The headstock of a heavy turning bed is a welded frame. Two upright sides tie its base, bearing walls and end brackets together.

Datum: the rear bracket's inner face and the base's top.
1. The front bracket's inner face is at 546 mm.
2. The base lies under the piece from 158 mm forward.
3. Two bearing walls, 30 mm thick and 710 mm high, meet the inner face at 378 and 483 mm.
4. A ledge for the drive meets it at 278 to 308 mm, 312 to 452 mm up.
5. The spindle's axis is 560 mm up. Thrust along it reaches 12 kN as the work grows in the heat.
6. The drive motor hangs between the sides. Its flange screws, at 82 to 184 mm and 248 mm up, must be reached from outside.
7. Forty a year, under a sheet hood.

The brackets and walls set the outline: 546 by 710 mm. What is left to choose is the thickness and the way in to the motor.

Thrust at the spindle's height tips the frame with 12 × 0.56 = 6.7 kN m. Each side takes half. Ahead of the motor's window 308 mm of plate is left. At 20 mm thick its section modulus there is 316,000 mm³, so the stress is about 11 MPa. The plate is that thick to keep the spindle still.

A window of 190 by 580 mm with 40 mm corners opens beside the drive, from 48 to 238 mm and from 60 to 640 mm up. It leaves the plate whole where ledge and bearing walls are welded, and strips of 60 mm below and 70 mm above carry the overhanging rear end.

It is mild steel S235, cut by laser in one pass with no machining, and painted with the finished frame.

The model, in FreeCAD:

```python
"""Headstock side, drawn flat: x runs forward and y up. The rear bracket's inner face is at x = 12, the base's top at y = 390."""

import FreeCAD as App
import Part
from FreeCAD import Vector

SHEET = 2
SOLE_Z, SOLE_T = 50, 30
BEAM_H, BEAM_Z = 250, SOLE_Z + SOLE_T
BEAM_TOP = BEAM_Z + BEAM_H
HOOD_LENGTH = 570
FRAME_PLATE, FRAME_SIDE, FRAME_TOP, FRAME_BRACKET = 30, 20, 1100, 10
FRAME_Z = BEAM_TOP + 2 * FRAME_PLATE


def block(u0, u1, v0, v1, z0, z1):
    return Part.makeBox(u1 - u0, v1 - v0, z1 - z0, Vector(u0, v0, z0))


FRAME_FROM, FRAME_TO = SHEET, HOOD_LENGTH - SHEET

side = block(FRAME_FROM + FRAME_BRACKET, FRAME_TO - FRAME_BRACKET, FRAME_Z, FRAME_TOP, -FRAME_SIDE / 2, FRAME_SIDE / 2)
pocket = block(60, 250, 450, 1030, -FRAME_SIDE, FRAME_SIDE)
pocket = pocket.makeFillet(40, [e for e in pocket.Edges if e.BoundBox.ZLength > FRAME_SIDE])

result = side.cut(pocket)
Part.show(result)
```
